A gearmotor hangs under a conveyor and drives its roller through a timing belt. This part joins the gearmotor to the outer face of the side rail, and moves along the rail to tension the belt.

Datum: the driven roller's axis, at the rail's mid-height.
- Rail 70 high, ending 35 before the axis; slots for M6 nuts 18 above and below its middle.
- Gearmotor: 4.1 kg, face 90 square, centred 167 before and 153 below the axis, flat on the plane of the rail's face. Four M6 holes at the corners of a 73.5 square; a boss of 36 stands 18 above the face's centre, with the shaft in it.
- Belt pull on the shaft: 335 N toward the driven axis.
- A sheet guard lies flat on the part's outer face. It needs M6 threads at (203 before, 0), (82, 0), (203, 78 below) and (167, 191 below).
- 12 a year.

One flat plate, 10 mm thick, does it all. The upper part covers the rail's full height and takes four M6 clamp screws, 80 apart along the rail and 36 in height. Slackened, they let the plate slide in the slots. Below the rail the plate narrows to 105 mm, enough for the gearmotor.

The belt's pull turns the plate about these screws with some 30 N m. With each screw 44 mm from their middle, that is 30,000 / (4 × 44) = 170 N a screw, plus 84 N direct. A tight M6 holds that by friction.

The guard needs a flat face, so all eight screw heads sink into counterbores 5 deep, leaving 5 mm under them. The four guard threads run through the full thickness. A 36 mm hole locates the gearmotor's boss.

It is milled from 6061-T6 plate and anodised.

The part in CadQuery (millimetres):

```python
"""Motor plate. Its origin is the middle of the gearhead's face. It slides along the rail to tension the timing belt."""

from math import sqrt
import cadquery as cq

GRID = 30
FOOT_BAR_Z = 113
LEG_Z, LEG_L = FOOT_BAR_Z + GRID / 2, 600
RAIL_H = 70
RAIL_SLOT = 18
AXIS_Z = LEG_Z + LEG_L + RAIL_H / 2
RAIL_TOP = AXIS_Z + RAIL_H / 2
UPPER_SLOT = AXIS_Z + RAIL_SLOT
LOWER_SLOT = AXIS_Z - RAIL_SLOT
MOTOR_X = 548
MOTOR_Z = 610
MOTOR_OFFSET = 18
MOTOR_PCD = 104
MOTOR_BOSS = 36
PLATE_T, PLATE_X0, PLATE_X1, PLATE_X2, PLATE_Z0 = 10, 500, 605, 645, 560
PLATE_WAIST = AXIS_Z - RAIL_H / 2
PLATE_KNEE = PLATE_WAIST - PLATE_X2 + PLATE_X1
PLATE_SCREW_X, PLATE_SINK, PLATE_SINK_D = (535, 615), 5, 11.5
PILLARS = ((512, AXIS_Z), (633, AXIS_Z), (512, 685), (MOTOR_X, 572))
CLEAR = {3: 3.4, 4: 4.5, 5: 5.5, 6: 6.6, 8: 9}
SIDES = (-1, 1)


def grid(dx, dy):
    return [(a * dx / 2, b * dy / 2) for a in SIDES for b in SIDES]


MOTOR_HOLES = grid(MOTOR_PCD / sqrt(2), MOTOR_PCD / sqrt(2))


def from_motor(x, z):
    return x - MOTOR_X, z - MOTOR_Z


CLAMP_HOLES = [from_motor(x, z) for x in PLATE_SCREW_X for z in (LOWER_SLOT, UPPER_SLOT)]
PLATE_HOLES = MOTOR_HOLES + CLAMP_HOLES

corners = [(PLATE_X0, PLATE_Z0), (PLATE_X1, PLATE_Z0), (PLATE_X1, PLATE_KNEE), (PLATE_X2, PLATE_WAIST), (PLATE_X2, RAIL_TOP), (PLATE_X0, RAIL_TOP)]
hollow_x, hollow_z = from_motor(*corners[2])
hollow = cq.selectors.NearestToPointSelector((hollow_x, PLATE_T / 2, hollow_z))

plate = (
    cq.Workplane("XZ")
    .polyline([from_motor(*corner) for corner in corners])
    .close()
    .extrude(-PLATE_T)
    .edges("|Y")
    .edges(cq.selectors.InverseSelector(hollow))
    .fillet(5)
    .edges(hollow)
    .fillet(10)
)

# The holes are drilled from the plate's far face, where the sketch axes are (z, x).
plate = (
    plate.copyWorkplane(cq.Workplane("ZX", origin=(0, PLATE_T, 0)))
    .pushPoints([(MOTOR_OFFSET, 0)])
    .hole(MOTOR_BOSS)
    .pushPoints([(z, x) for x, z in PLATE_HOLES])
    .cboreHole(CLEAR[6], PLATE_SINK_D, PLATE_SINK)
    .pushPoints([(z, x) for x, z in (from_motor(*pillar) for pillar in PILLARS)])
    .hole(6)
)

result = plate
```
